Each corner of a small rover's PVC tray needs a fixed point for one M6 lid screw. People pick the loaded rover up by its lid, so one corner may have to hold all 16 N.

Measured from the screw's axis, x toward the tray's end, y toward its side:
- The side wall's inner face is at y = 10. A slanting wall's inner face runs from (13.7, 10) to (22.6, −9). Both are 2 mm rigid PVC.
- The lid lies flat on the walls' rim, and nothing may stand above that rim.
- The screw's nut has a hexagon 10 across flats and a flange below. A 2 mm pad lies between flange and shelf. The nut must not turn.
- At the front corners a socket wrench 14 across comes down past the shelf at (1, −17) and (−19, −17).

Four per rover, 400 a year. The four corners mirror each other.

The load is small, but it pulls upward on the joint to the walls. I therefore fill the corner with a flat plate that touches both walls. It is routed from 2 mm rigid PVC and solvent-cemented along about 57 mm of edge. 16 N over 57 × 2 mm is 0.14 MPa of shear. Bending counts for more, since the screw pulls 10 mm from the side wall. If the 36 mm of edge on that wall took it all, 16 × 10 = 160 N mm on 36 × 2²/6 = 24 mm³ would make 6.7 MPa. That is about a seventh of the 50 MPa at which rigid PVC yields, but the cement is weaker than the sheet: PVC pipe cements need only reach 6 to 7 MPa in shear. The slanting wall takes a share of the load, yet the sum leaves the joint no sure margin. So a trial corner, fully set and held rim-down, must first carry 3.3 kg hung from its screw, which is twice the load.

The inner edge lies at y = −9, and the wrench reaches to −10, so it passes with 1 mm to spare. The other free edge is at x = −22, with the corner between them cut off.

The nut sits in a hexagonal pocket 10.25 across flats that goes right through. It stops the nut from turning and leaves a film's width for glue. The pocket's corners have a 1 mm radius, so a 2 mm cutter makes them.

The plate has no top or bottom, so turning it over gives the mirrored corner. Cemented with the tray rim-down on a flat plate, it sets flush.

CAD program (CadQuery, mm):

```python
"""Shelf. Fills a corner of the tray at the rim; its origin is on the screw's axis, halfway through the plate.

The places below are measured from the tray's middle, and the program shifts them to the screw's axis.
"""

import math

import cadquery as cq

SHEET = 2
END = (123, 30)  # corners of one quarter of the outline, from the nose round to the waist
LOBE_END = (102, 75)
LOBE_START = (60, 75)
WAIST = (44, 56)
SHELF_X, SHELF_Y, SHELF_CUT = 65, 54, 6  # its two free edges, and the cut corner between them
LID_SCREW_AT = (87, 63)
NUT_POCKET, NUT_POCKET_R = 10.25, 1  # across flats, for the hexagon of a DIN 6923 M6 flange nut and its glue
HALF = [END, LOBE_END, LOBE_START, WAIST, *[(-x, y) for x, y in (WAIST, LOBE_START, LOBE_END, END)]]
OUTLINE = HALF + [(-x, -y) for x, y in HALF]

nut_pocket = (
    cq.Workplane("XY")
    .polygon(6, NUT_POCKET / math.cos(math.pi / 6))
    .extrude(SHEET, both=True)
    .edges("|Z")
    .fillet(NUT_POCKET_R)
)

bay = (
    cq.Workplane("XY")
    .polyline([(SHELF_X + SHELF_CUT, SHELF_Y), (END[0], SHELF_Y), (END[0], LOBE_END[1]), (SHELF_X, LOBE_END[1]), (SHELF_X, SHELF_Y + SHELF_CUT)])
    .close()
    .extrude(SHEET, both=True)
)
shelf = (
    cq.Workplane("XY")
    .polyline(OUTLINE)
    .close()
    .offset2D(-SHEET, "intersection")
    .extrude(SHEET / 2, both=True)
    .intersect(bay)
    .translate((-LID_SCREW_AT[0], -LID_SCREW_AT[1], 0))
    .cut(nut_pocket)
)

result = shelf
```
